Water leaves a pasta cooker's tank through this fitting, which turns the flow from straight down to straight forward. Datum: the underside of the tank's floor, on the axis of its drain hole.

1. The drain hole is 24.2 mm in a stainless floor 0.91 mm thick. Nothing may stand above the wet face, or water will stay behind.
2. A horizontal pipe, 12.9 mm outside, leaves toward the front with its axis 20.1 mm below the datum.
3. The clear way is at least 10 mm wide throughout.
4. The tank's floor starts to curve upward 21.7 mm in front of the axis. There is 100 mm of free height below.
5. It holds hot salted water all day, at a head of up to 0.25 m, and must stay tight for good above live wiring.
6. Yearly need: 2,000.

A tight joint above wiring means welding, so I choose 316, which also resists salt better than 304. The shape is nearly all round, and I turn it from 28 mm bar with one cross hole.

A 24 mm neck, as high as the floor is thick, centres the fitting in the drain hole and ends flush with the wet face. The 28 mm body bears on the underside round the hole and stays 7.7 mm clear of the floor's curve.

The bore is 20 mm, blind, and ends 27.1 mm below the datum, with 2.9 mm of metal under it. A 13 mm hole through the front takes the pipe with 0.1 mm of play. Its lowest point is only 0.5 mm above the bore's end, so little more than the pipe's own wall holds water back. The 4 mm side wall gives the pipe a seat and the weld enough metal.

The model, in OpenSCAD:

```openscad
// Outlet.

$fn = 96;

THICK = 0.91;
HEIGHT = 315;
CONTROL_Z = 95;
RIM_H = 11;
TANK_DEEP = 210;
RIM_Z = HEIGHT + RIM_H;
FLOOR_Z = RIM_Z - TANK_DEEP;
UNDER_Z = FLOOR_Z - THICK;
OUTLET_D = 28;
OUTLET_NECK = 24;
OUTLET_BORE = 20;
OUTLET_H = 30;
OUTLET_DEEP = 28;
SPIGOT_HOLE = 13;

eps = 0.01;

module spigot_hole() {
    translate([0, 0, CONTROL_Z - UNDER_Z])
        rotate([90, 0, 0])
            cylinder(d = SPIGOT_HOLE, h = OUTLET_D);
}

module outlet() {
    difference() {
        union() {
            translate([0, 0, -OUTLET_H])
                cylinder(d = OUTLET_D, h = OUTLET_H);
            translate([0, 0, -eps])
                cylinder(d = OUTLET_NECK, h = THICK + eps);
        }
        translate([0, 0, THICK - OUTLET_DEEP])
            cylinder(d = OUTLET_BORE, h = OUTLET_DEEP + eps);
        spigot_hole();
    }
}

outlet();
```
